We need a contact that earths a sliding metal tray to the steel roof above it and holds the tray down on its track.

Take the roof's underside as Z 0 and the contact's front end as X 0. The tray's flat floor slides 1.6 below the roof, along X, entering from the front. There are 6 mm of free roof for fixing, from X 0. A raised rib on the tray runs parallel, 2.4 to one side of the contact's centre line.

It must press lightly, since the tray is drawn out by hand, and survive 5,000 passes in dry air up to 50 °C. Each card has two, so 40,000 a year.

This is a leaf of 0.2 stainless spring steel 301, 4 wide, which clears the rib by 0.4. A flat root 6 long is spot-welded to the roof. From there an arm slopes down 1.4 over 10 mm, so the entering tray slides under it and lifts it.

The shape is the fitted one; the free leaf hangs lower. The arm's rate is 190,000 × 4 × 0.2³ / (4 × 10³) = 1.5 N/mm, and each millimetre adds 570 MPa at the root. About 1 mm of preload is therefore a light press within reach of hard-rolled 301. Strip of 0.3 would more than triple the force.

The last 2 mm turn up by 15 degrees, so a rounded crest rubs on the tray and not the cut edge. All bends lie across the leaf, which suits a small progressive die.

The part in FreeCAD (millimetres):

```python
"""Ground spring."""

import math

import FreeCAD as App
import Part
from FreeCAD import Vector

PAN_T = 0.5
FLOOR_Z = 12.6
ROOF_Z = 14.7
LEAF_T = 0.2
LEAF_R = 1
LEAF_W = 4
LEAF_ROOT, LEAF_ARM, LEAF_TIP, LEAF_TIP_ANGLE = 6, 10, 2, 15
LEAF_DROP = ROOF_Z - FLOOR_Z - PAN_T - LEAF_T


def strip(points, t):
    """The two sides of a bent sheet with sharp bends, from the corners of its middle line."""
    angles = [math.atan2(q[1] - p[1], q[0] - p[0]) for p, q in zip(points, points[1:])]
    upper, lower = [], []
    for (x, z), a, b in zip(points, angles[:1] + angles, angles + angles[-1:]):
        mitre = t / 2 / math.cos((b - a) / 2)
        dx, dz = -mitre * math.sin((a + b) / 2), mitre * math.cos((a + b) / 2)
        upper.append((x + dx, z + dz))
        lower.append((x - dx, z - dz))
    return upper, lower


def bend(shape, point):
    """Selects the edge across the leaf at a corner of its section."""
    corner = Vector(point[0], 0, point[1])
    return min(shape.Edges, key=lambda e: e.CenterOfMass.distanceToPoint(corner))


crest = LEAF_ROOT + LEAF_ARM
middle = -LEAF_T / 2
tip_angle = math.radians(LEAF_TIP_ANGLE)
tip = (
    crest + LEAF_TIP * math.cos(tip_angle),
    middle - LEAF_DROP + LEAF_TIP * math.sin(tip_angle),
)
upper, lower = strip(
    [(0, middle), (LEAF_ROOT, middle), (crest, middle - LEAF_DROP), tip], LEAF_T
)

section = [Vector(x, -LEAF_W / 2, z) for x, z in upper + lower[::-1]]
leaf = Part.Face(Part.makePolygon(section + section[:1])).extrude(Vector(0, LEAF_W, 0))
# inside of the bends, then outside
leaf = leaf.makeFillet(LEAF_R, [bend(leaf, lower[1]), bend(leaf, upper[2])])
leaf = leaf.makeFillet(LEAF_R + LEAF_T, [bend(leaf, upper[1]), bend(leaf, lower[2])])

result = leaf
Part.show(result)
```
